This insulator separates a motor's rear winding head (600 V, up to 155 °C) from the earthed metal round it, and carries two sockets. Datum: the rear face of the winding's jumper ring, to which it is bonded; forwards is positive, Y up.

- Inside: a brake of 60 mm radius. The winding's inner radius is at least 62.3 mm near z 23, opening to 64.5 at z 9. Ahead of this gap the wedges of the stator's slots, radius 60 to 62 mm, end at z 26.
- Outside: the shield's spigot, inner radius 83.7 mm, reaches forward to z 9. Three winding tails run under the cap at radius 79.5 to 81, to z 18; leads are soldered to their last 5 mm.
- Behind: a window in the shield, radius 48 to 72, from 62° to 120°.
- Sockets: 7 × 5 mm cut-outs at x ±5.5, y 65.8, facing rearwards at z −35. They latch behind a 1.5 mm panel.

Four thin leads, up to 1.8 mm thick, pass from outside the winding, whose outer radius is 79.3 mm, to the sockets. 5,000 a year.

One moulding does three jobs here: sleeve, skirt and socket carrier. PPS-GF40 insulates, withstands 155 °C and fills thin walls. The wall is 1.5 mm, which is what the sockets latch behind, and 1.8 mm on the hood's sloping top. The faces along the pull have 1° of draft, all but the edges of the cut-outs.

The sleeve fits the narrow space between brake and winding. Its bore is 121.2 mm at the tip, 0.6 mm clear of the brake all round, and it reaches forward 25.5 mm, 0.5 mm short of the slot wedges. Towards the winding only about 0.1 mm is left near z 23. A moulding this wide may be out by as much, so the first caps must be tried on wound stators before the mould is passed. The outer skirt is 166 mm across and ends at z 11. That is 2 mm past the shield's spigot, so the winding never faces bare metal there, yet the soldered ends of the tails stay free.

At the top a hood 10 mm deep leads the wires inwards behind the winding. It runs into a hollow tower, 24 mm wide at its root, which ends at z −35 with both cut-outs. The tower's top lies at most 71 mm from the axis, inside the window.

The part in CadQuery (millimetres):

```python
"""Head cap."""

import math
import cadquery as cq

DRAFT = 1


class CAP:
    bore = 121.2
    d = 166
    wall = 1.5
    sleeve = 25.5
    skirt = 11
    hood = 10
    tower = 35
    w = 24
    high = 71.4


class PAIR:  # socket and plug
    w = 7
    h = 5
    x = 5.5
    y = 65.8


def lean(depth):
    return abs(depth) * math.tan(math.radians(DRAFT))


def revolved(*corners):
    """(radius, z) corners, revolved about Z."""
    return cq.Workplane("XZ").polyline(corners).close().revolve(360, (0, 0, 0), (0, 1, 0))


def cap_body(inset):
    """The cap's outside, or with a wall's inset the room in it. The jumper ring's rear face lies on z = 0."""
    floor, hood, tip, top = inset - CAP.wall, inset - CAP.hood, inset - CAP.tower, CAP.sleeve + inset

    def inner(z):
        return CAP.bore / 2 + inset + lean(CAP.sleeve - z), z

    def outer(z, r=CAP.d / 2):
        return r - inset - lean(CAP.skirt - z), z

    half_w = CAP.w / 2 - inset
    tip_w = half_w - lean(tip - floor)
    sides = (
        cq.Workplane("XZ")
        .polyline([(-half_w, floor), (-tip_w, tip), (tip_w, tip), (half_w, floor)])
        .close()
        .extrude(-CAP.d)
    )
    tower = revolved(
        inner(floor),
        inner(tip),
        outer(tip, CAP.high),
        outer(hood, CAP.high),
        outer(hood, CAP.d / 2 - 2),
        outer(floor),
    ).intersect(sides)
    ring = revolved(inner(top), inner(floor), outer(floor), outer(CAP.skirt), (CAP.d / 2 - inset, top))
    return ring.union(tower)


def socket_holes():
    return (
        cq.Workplane("XY", origin=(0, 0, -CAP.tower))
        .pushPoints([(PAIR.x, PAIR.y), (-PAIR.x, PAIR.y)])
        .rect(PAIR.w, PAIR.h)
        .extrude(CAP.wall)
    )


skirt_cut = (
    cq.Workplane("XY", origin=(0, 0, CAP.skirt))
    .circle(CAP.d / 2 + 1)
    .circle(CAP.d / 2 - 2 * CAP.wall)
    .extrude(CAP.sleeve - CAP.skirt)
)

cap = cap_body(0).cut(cap_body(CAP.wall)).cut(skirt_cut).cut(socket_holes())

result = cap
```
